- Anchor for cable ties on steel surfaces that may not be pierced: inside a relay cabinet's door (two), under its top, and under a tube of the breaker truck.
- It takes one or two ties, 4.8 wide and up to 90 apart, round wire bundles of 5 to 11 mm that run along it. The ties are threaded by hand once the rail is in place.
- Room on the door, from the rail's middle: an ammeter's frame 13 to one side, a cable grommet 91 toward one end, and the foot of a longer tie rail 88 toward the other.
- The truck's tube has a flat 22 wide.
- Load: the bundle's weight, a few newtons, with jolts as the door swings and the truck rolls.
- Indoors, up to 40 °C.
- Four to a cell, 1,200 a year.

A tie needs a bar with free space behind it. A strip bent like a flat bridge gives that without any hole in the surface it stands on.

- **Height:** 14 over all in 2 mm sheet, which leaves 12 underneath for fingers to push a tie through.
- **Length:** the bridge is 120 long. Its underside is straight for 112 between the bends, enough for ties 90 apart. With a foot at each end it measures 168, or 84 from the middle, and stops short of the grommet at 91 and, by 4, of the longer rail at 88.
- **Width:** 12. It fits the tube's flat and stays 7 clear of the ammeter's frame.
- **Feet:** they point outward, so both can be reached for welding.

DC01 bends and welds easily. The strip is laser-cut and gets four bends; legs this short need a narrow die. It is coated together with the surface that it is welded on, so no bare seam remains.

The part in FreeCAD (millimetres):

```python
"""Short tie rail."""

import FreeCAD as App
import Part
from FreeCAD import Vector

TIE_RAIL_W, TIE_RAIL_H, TIE_RAIL_FOOT, TIE_RAILS = 12, 14, 25, {"Long tie rail": 440, "Short tie rail": 120}  # spot-welded on where a sheet may have no slots
SHEET_T = 2


def edges_across(shape, corners):
    """The edges along Y at the corners (x, z), on both sides of the middle."""
    found = []
    for edge in shape.Edges:
        c = edge.CenterOfMass
        if any(Vector(abs(c.x), c.y, c.z).distanceToPoint(Vector(x, 0, z)) < 1e-4 for x, z in corners):
            found.append(edge)
    return found


piece = "Short tie rail"

leg, sole = (TIE_RAILS[piece] - SHEET_T) / 2, SHEET_T / 2
inner, outer, tip = leg - sole, leg + sole, leg + TIE_RAIL_FOOT

half = [
    (inner, TIE_RAIL_H - SHEET_T),
    (inner, 0),
    (tip, 0),
    (tip, SHEET_T),
    (outer, SHEET_T),
    (outer, TIE_RAIL_H),
]
outline = half + [(-x, z) for x, z in reversed(half)]
points = [Vector(x, -TIE_RAIL_W / 2, z) for x, z in outline]
rail = Part.Face(Part.makePolygon(points + points[:1])).extrude(Vector(0, TIE_RAIL_W, 0))

# an inside radius of one thickness at each bend
rail = rail.makeFillet(SHEET_T, edges_across(rail, [(inner, TIE_RAIL_H - SHEET_T), (outer, SHEET_T)]))
rail = rail.makeFillet(2 * SHEET_T, edges_across(rail, [(inner, 0), (outer, TIE_RAIL_H)]))

result = rail
Part.show(result)
```
